This shaft carries the worm that drives a tablet press's turret. A belt turns it at 900 rpm.

Positions run along the shaft from the worm's middle; the belt is on the minus side.
- Worm: 100 mm long, bore 40 mm, outside 80 mm, key 12 x 8 mm. It already lies in the gear case when the shaft is pushed in from the belt's side.
- Case bores: 72 mm, for two taper bearings 35 x 72 x 18.25 mm with inner faces at ±125. End caps hold the bearings.
- A loose sleeve, bore 35.1 mm, fills 50 to 125.
- Seals for a 35 mm shaft at ±161 to ±168.
- Fan with a 35 mm clamp hub, 186 to 228.
- Belt pulley, bore 30 mm, -258 to -218; hand turning wheel, bore 30 mm, 360 to 400; keys 8 x 7 x 32 mm.
- Peaks: torque 63 N·m, worm thrust 9.8 kN, belt pull about 1.5 kN.
- Make 60 a year.

The 80 mm worm cannot pass the case's 72 mm bores, so the shaft must slide through it from the belt's side. That sets the order of diameters: a 48 mm collar, then 40, 35 and 30 mm toward the far end.

The collar fills -125 to -50. It stops the worm on one face and the bearing on the other, so thrust toward the belt reaches that bearing without a second sleeve. The 40 mm seat ends at 49, 1 mm inside the worm, so the loose sleeve bears on the worm and not on the shaft's step.

Both 30 mm ends stop 0.5 mm short of their hubs. A washer under an M10 screw in the shaft's end therefore clamps pulley and turning wheel against their shoulders.

Worm and belt bend the shaft, and that bending reverses 900 times a minute at key seats and steps. I chose 42CrMo4 for its fatigue strength, with 0.6 mm root radii. It is turned between centres, then ground where bearings, seals and hubs sit.

CAD program (OpenSCAD, mm):

```openscad
// Worm shaft, along z. z = 0 at the worm's middle, the belt is on the minus side.

$fn = 96;

eps = 0.01;
PITCH = 1.5;  // M10
KEYS = [[30, [8, 7, 4]], [40, [12, 8, 5]]];  // DIN 6885: shaft, then width, height, depth in the shaft
RUN = 0.05;  // play of a running fit, off the shaft
SNUG = 0.02;  // play of a ground seat that centres its hub, off the shaft
TIGHT = 0.02;  // interference of a bearing's ring
BELT_X = -238;
MAIN_WORM_L = 100;
WORM_SHOULDER = 125;
TURNING_WHEEL_X = 360;
WORM_SHAFT_KEYS = [[40, 70, 0], [30, 32, BELT_X], [30, 32, TURNING_WHEEL_X + 20]];  // shaft, length, place

start = BELT_X - 19.5;
end = TURNING_WHEEL_X + 39.5;

function arc(x, y, r, from, to) =
    [for (i = [0 : 8]) let (a = from + (to - from) * i / 8) [x + r * cos(a), y + r * sin(a)]];

// The outline of a shoulder at z, from radius r0 below it to r1 above it.
function shoulder(r0, r1, z, edge, root) =
    r0 < r1
    ? concat(arc(r0 + root, z - root, root, 180, 90), [[r1 - edge, z], [r1, z + edge]])
    : concat([[r0, z - edge], [r0 - edge, z]], arc(r1 + root, z + root, root, 270, 180));

// The half section of a shaft: [diameter, end] of each land. Its ends have a lead-in, its shoulders a chamfered edge and a root radius.
module steps(start, lands, lead_in = 1, edge = 0.5, root = 0.6) {
    last = len(lands) - 1;
    r_start = lands[0][0] / 2;
    r_end = lands[last][0] / 2;
    end = lands[last][1];
    polygon(concat(
        [[0, start], [r_start - lead_in, start], [r_start, start + lead_in]],
        [for (i = [0 : last - 1])
            each shoulder(lands[i][0] / 2, lands[i + 1][0] / 2, lands[i][1], edge, root)],
        [[r_end, end - lead_in], [r_end - lead_in, end], [0, end]]
    ));
}

// A blind thread, up from z = 0; its core hole goes three pitches deeper.
module tap(d, depth) {
    translate([0, 0, -eps]) {
        cylinder(d = d, h = depth + eps);
        cylinder(d = d - PITCH, h = depth + 3 * PITCH + eps);
    }
}

// A DIN 6885 key seat on the +x side of a shaft along z.
module key_seat(shaft, length, z) {
    key = [for (k = KEYS) if (k[0] == shaft) k[1]][0];
    width = key[0] - 0.02;  // P9
    translate([shaft / 2 - key[2], 0, z])
        rotate([0, 90, 0])
            linear_extrude(height = key[1])
                hull()
                    for (side = [-1, 1])
                        translate([side * (length - width) / 2, 0])
                            circle(d = width);
}

difference() {
    rotate_extrude()
        steps(start, [
            [30 - RUN, BELT_X + 20],
            [35 + TIGHT, -WORM_SHOULDER],
            [48, -MAIN_WORM_L / 2],
            [40 - SNUG, MAIN_WORM_L / 2 - 1],
            [35 + TIGHT, TURNING_WHEEL_X],
            [30 - RUN, end]
        ], edge = 0.5, root = 0.6);

    for (seat = WORM_SHAFT_KEYS)
        key_seat(seat[0], seat[1], seat[2]);

    translate([0, 0, start])
        tap(10, 24);
    translate([0, 0, end])
        mirror([0, 0, 1])
            tap(10, 24);
}
```
